A robot's forearm tube is joined to its cast elbow by this piece, which also holds the wires that run through both. Counted from the elbow's flat face, the aluminium tube begins at 1.5 mm; it is 75 mm outside, bored to 70 mm over its first 23 mm, with a 4.1 mm hole in its wall 6 mm from the end, while the elbow offers a 44 mm bore and eight M4 threads on a 54 mm circle, the first 22.5° from that hole. The wires pass on the axis in a rubber grommet made for a 7 mm hole in 1.6 mm sheet. The joint must carry a bending moment of 150 N m, and we build 3,000 arms a year.

A screwed flange on the elbow's side and a glued spigot on the tube's need no thread or weld in the thin tube. The ring is round throughout, so it is turned from 6061-T6 bar and drilled.

The spigot is 69.9 mm across, which leaves 0.05 mm of glue all round, and 22 mm long. A moment of 150 N m puts 150,000 / (π × 35²) = 39 N on each millimetre of the tube's rim, or about 1.8 MPa in the glue. A set screw in a radial M4 thread meets the tube's hole and keeps its angle while the glue cures.

The most loaded M4 screw sees 2 × 150 / (8 × 0.027) = 1.4 kN. The heads stand on a 4.5 mm floor, 0.45 mm clear of the spigot's bore. A pilot 2.5 mm long centres the ring in the elbow, and a 1.6 mm web across it holds the grommet.

CAD program (FreeCAD, mm):

```python
"""Elbow ring."""

import math
import FreeCAD as App
import Part
from FreeCAD import Vector

BOARD_T = 1.6
EYE_D = 7
FLANGE_T = 4.5
FORE_WALL = 3
SPIGOT_LEN = 22
RING_WALL = 4
TUBE_SEAT, BOND = 0.5, 0.05  # the tubes' ends are bored out for an even glue line
ELBOW_BORE = 22
ELBOW_BOLT_R = 27
ELBOW_BOLTS = 8
FORE_R, COLLAR = 37.5, 1.5
LOCK_Z = 6  # locking screw from each end of the forearm tube
CLEARANCE = {2: 2.2, 2.5: 2.7, 3: 3.4, 4: 4.5, 5: 5.5, 6: 6.6}


def sin(a):
    return math.sin(math.radians(a))


def cos(a):
    return math.cos(math.radians(a))


def polar(r, a):
    return (r * cos(a), r * sin(a))


def circle_of(r, count, first=0):
    return [polar(r, first + 360 * k / count) for k in range(count)]


def chamfered(profile):
    """The corners of a half section of (radius, z) or (radius, z, chamfer)."""
    corners = []
    for k, p in enumerate(profile):
        if len(p) == 2:
            corners.append(p)
            continue
        for q in (profile[k - 1], profile[(k + 1) % len(profile)]):
            f = p[2] / math.dist(p[:2], q[:2])
            corners.append((p[0] + (q[0] - p[0]) * f, p[1] + (q[1] - p[1]) * f))
    return corners


def section(profile):
    points = [Vector(r, 0, z) for r, z in chamfered(profile)]
    return Part.Face(Part.makePolygon(points + points[:1]))


def turned(profile):
    return section(profile).revolve(Vector(0, 0, 0), Vector(0, 0, 1), 360)


FORE_SPIGOT = FORE_R - FORE_WALL + TUBE_SEAT - BOND
ELBOW_PILOT = 2.5  # a web across it holds the wires in a grommet
ELBOW_RING_PROFILE = [(ELBOW_BORE - 3, BOARD_T - ELBOW_PILOT), (EYE_D / 2, BOARD_T - ELBOW_PILOT), (EYE_D / 2, -ELBOW_PILOT),
                      (ELBOW_BORE - 0.02, -ELBOW_PILOT, 0.5), (ELBOW_BORE - 0.02, 0), (FORE_R, 0, 0.2), (FORE_R, COLLAR), (FORE_SPIGOT, COLLAR),
                      (FORE_SPIGOT, COLLAR + SPIGOT_LEN, 1), (FORE_SPIGOT - RING_WALL, COLLAR + SPIGOT_LEN, 0.5), (FORE_SPIGOT - RING_WALL, FLANGE_T), (ELBOW_BORE - 3, FLANGE_T, 0.5)]

bolts = [Part.makeCylinder(CLEARANCE[4] / 2, FLANGE_T + 2, Vector(x, y, -1))
         for x, y in circle_of(ELBOW_BOLT_R, ELBOW_BOLTS, 180 / ELBOW_BOLTS)]
lock = Part.makeCylinder(4 / 2, RING_WALL + 3, Vector(FORE_SPIGOT + 1, 0, COLLAR + LOCK_Z), Vector(-1, 0, 0))

result = turned(ELBOW_RING_PROFILE).cut(bolts + [lock])
Part.show(result)
```
